We need the two uprights that carry a guide bar above the lid of a wooden desk ornament. Take the lid's top face as height zero and the upright's centre line as the other datum.

The lid is 4 mm thick and has two through mortises for each upright, centred 6 mm either side of the centre line. Each measures 3.15 mm along the upright's width and 4.15 mm through its thickness. The bar is 4 mm thick and 16 mm deep, with its top face at 37 mm. Each end narrows to a tongue 8 mm wide and 4 mm long, which must end flush with the upright's outer face; a 1 mm hole goes down through the middle of the tongue.

Wires running in the bar push it lengthwise, across the upright's thickness, with up to 0.7 N. The uprights are in plain view indoors. 800 a year.

At 0.7 N the load hardly matters; the post must stand square and match the bar. I laser-cut it from 4 mm walnut board, 16 mm wide like the bar.

Two tenons, 3 mm wide and 4 mm long, fill the lid's thickness. Being 12 mm apart, they also stop the post from twisting. If one post took the whole push, they would see 0.7 × 37 / 16 = 1.6 MPa, which is little for walnut.

The top has a notch 8.15 mm wide and 4 mm deep, so the tongue drops in flush with 0.15 mm for glue. A pilot of 0.8 mm runs 6.5 mm down from the notch floor, under the bar's hole. A 10 mm pin through the bar reaches 6 mm into it and holds the joint while the glue sets. The four long upright edges are softened by 0.3 mm, and the piece is oiled.

CAD program (build123d, mm):

```python
"""Post, drawn lying flat: its height runs along Y from the lid's top face at Y = 0, its width along X from the centre line, its thickness along Z."""

from build123d import *

BOARD = 4
FINGER_PLAY = 0.15
PIN_PILOT, PIN_PILOT_DEPTH = 0.8, 6.5
BRIDGE_DEPTH = 16
BRIDGE_HEIGHT = 37
TONGUE = 8
POST_TENON, POST_TENON_Y = 3, 6  # two through the lid
SOFTEN = 0.3  # radius sanded on the four long edges
HIGH = (Align.CENTER, Align.CENTER, Align.MAX)


def pilot(d, depth):
    """A drilled hole from the origin down, with the drill's point."""
    with BuildPart() as hole:
        Cylinder(d / 2, depth, align=HIGH)
        with Locations((0, 0, -depth)):
            Cone(0, d / 2, 0.3 * d, align=HIGH)
    return hole.part


def post_outline():
    with BuildSketch() as outline:
        Rectangle(BRIDGE_DEPTH, BRIDGE_HEIGHT, align=(Align.CENTER, Align.MIN))
        with GridLocations(2 * POST_TENON_Y, 0, 2, 1):
            Rectangle(POST_TENON, 2 * BOARD)
        with Locations((0, BRIDGE_HEIGHT)):
            Rectangle(TONGUE + FINGER_PLAY, 2 * BOARD, mode=Mode.SUBTRACT)
    return outline.sketch


POST_PILOT = Pos(0, BRIDGE_HEIGHT - BOARD, BOARD / 2) * Rot(X=-90)

with BuildPart() as post:
    extrude(post_outline(), BOARD)
    fillet(post.edges().filter_by(Axis.Y).group_by(SortBy.LENGTH)[-1], SOFTEN)
    with Locations(POST_PILOT):
        add(pilot(PIN_PILOT, PIN_PILOT_DEPTH), mode=Mode.SUBTRACT)

result = post.part
```
